- Joins a toy quadcopter's propeller to its steel rotor shaft, and can stay on when the propeller is changed.
- Datum: the top face of the bronze bush from which the shaft rises.
- Shaft end: 1.3 mm in diameter and knurled, ending 3.3 mm above the datum. The sleeve's stop on it sets the rotor's end float, so its lower face must then lie at 0.
- Propeller: its socket is 3.6 mm round with two flats 3.0 mm apart, and its 1 mm floor lies from 8.6 to 9.6 mm up. The rest of its stem stays above 5.9 mm.
- A 1.4 mm thread-forming screw, 5 mm long under the head, comes down through that floor.
- The body shell is later lowered over this part, through a 5.1 mm hole.
- Torque up to 4.1 mN m, lift 0.32 N, with constant vibration.
- At rest it sits on the bush and may rub there.
- 400,000 a year.

Torque and lift take separate paths here. The top is a spigot of 3.5 mm with two flats 2.9 mm apart, and the flats turn the propeller. The screw then carries only the lift, and the thread it forms in the plastic keeps it from shaking loose.

Below the spigot the body is 4.6 mm across and 5.4 mm long, slim enough for the shell's hole. Its bore is 1.26 mm, so it grips the 1.3 mm knurled end. It is 3.3 mm deep: the floor meets the shaft's tip just as the lower face reaches the datum, which sets the float without a gauge. The screw's 1.1 mm pilot hole stops 0.8 mm above that floor.

Acetal suits all of this. It slides well on bronze, holds a press fit and takes a formed thread. The sleeve is injection moulded with a core pin from each end.

The part in FreeCAD (millimetres):

```python
"""Hub sleeve. Its flats turn the propeller. The screw carries only the lift, and is locked by the thread that it forms in the acetal.
It is pressed on until the floor of its bore meets the shaft's end, which sets the rotor's end float.
Heights count from the seam between the body's shells, so the datum, the bush's top face, lies at z = 9.7 (SLEEVE_Z)."""

import math
import FreeCAD as App
import Part
from FreeCAD import Vector

DRAFT = 0.7
SHAFT_END_D = 1.3
SHAFT_END_L = 3.3
BUSH_FLANGE_T = 0.4
KNURL_GRIP = 0.04
TUBE_TOP = 9.3
SLEEVE_D, SLEEVE_TOP = 4.6, 15.1
SPIGOT_D, SPIGOT_FLATS = 3.5, 2.9
SLEEVE_Z = TUBE_TOP + BUSH_FLANGE_T
HUB_Z = 19.3
HUB_FLOOR = 1
SPIGOT_TOP = HUB_Z - HUB_FLOOR
SCREW_L = 5
PILOT_D = 1.1
CLEAR_D = 1.6


def tan(degrees):
    return math.tan(math.radians(degrees))


def turned(*corners):
    """A solid of revolution about z through (radius, height)."""
    points = [Vector(r, 0, z) for r, z in corners]
    face = Part.Face(Part.makePolygon(points + points[:1]))
    return face.revolve(Vector(0, 0, 0), Vector(0, 0, 1), 360)


def pilot(mouth, end):
    """The cored hole for a thread-forming screw, with its lead-in."""
    way = 0.25
    hole = Part.makeCylinder(PILOT_D / 2, mouth - end, Vector(0, 0, end))
    lead_in = Part.makeCone(PILOT_D / 2, CLEAR_D / 2, way, Vector(0, 0, mouth - way))
    return hole.fuse(lead_in)


def drafted_spigot(base, tip):
    """A round prism with two flats that has its full size at height base and narrows toward height tip."""
    height = tip - base
    inset = height * tan(DRAFT)
    cone = Part.makeCone(SPIGOT_D / 2, SPIGOT_D / 2 - inset, height, Vector(0, 0, base))
    # the cone's seam goes where a flat cuts it away
    cone.rotate(Vector(0, 0, 0), Vector(0, 0, 1), 90)
    y, x = SPIGOT_FLATS / 2, -SPIGOT_D
    outline = Part.makePolygon([
        Vector(x, -y, base),
        Vector(x, y, base),
        Vector(x, y - inset, tip),
        Vector(x, inset - y, tip),
        Vector(x, -y, base),
    ])
    return cone.common(Part.Face(outline).extrude(Vector(2 * SPIGOT_D, 0, 0)))


bore, deep = (SHAFT_END_D - KNURL_GRIP) / 2, SLEEVE_Z + SHAFT_END_L
sleeve = turned((bore + 0.05, SLEEVE_Z), (SLEEVE_D / 2 - 0.1, SLEEVE_Z), (SLEEVE_D / 2, SLEEVE_TOP), (0, SLEEVE_TOP), (0, deep), (bore, deep), (bore, SLEEVE_Z + 0.3))
rim = [e for e in sleeve.Edges if abs(e.CenterOfMass.z - SLEEVE_Z) < 1e-3 and e.Length > math.pi * SLEEVE_D / 2]
sleeve = sleeve.makeFillet(0.3, rim)

spigot = drafted_spigot(SLEEVE_TOP, SPIGOT_TOP)
spigot = spigot.makeChamfer(0.25, [e for e in spigot.Edges if e.CenterOfMass.z > SPIGOT_TOP - 1e-3])

part = sleeve.fuse(spigot).removeSplitter()
result = part.cut(pilot(SPIGOT_TOP, HUB_Z - SCREW_L - 0.5))
Part.show(result)
```
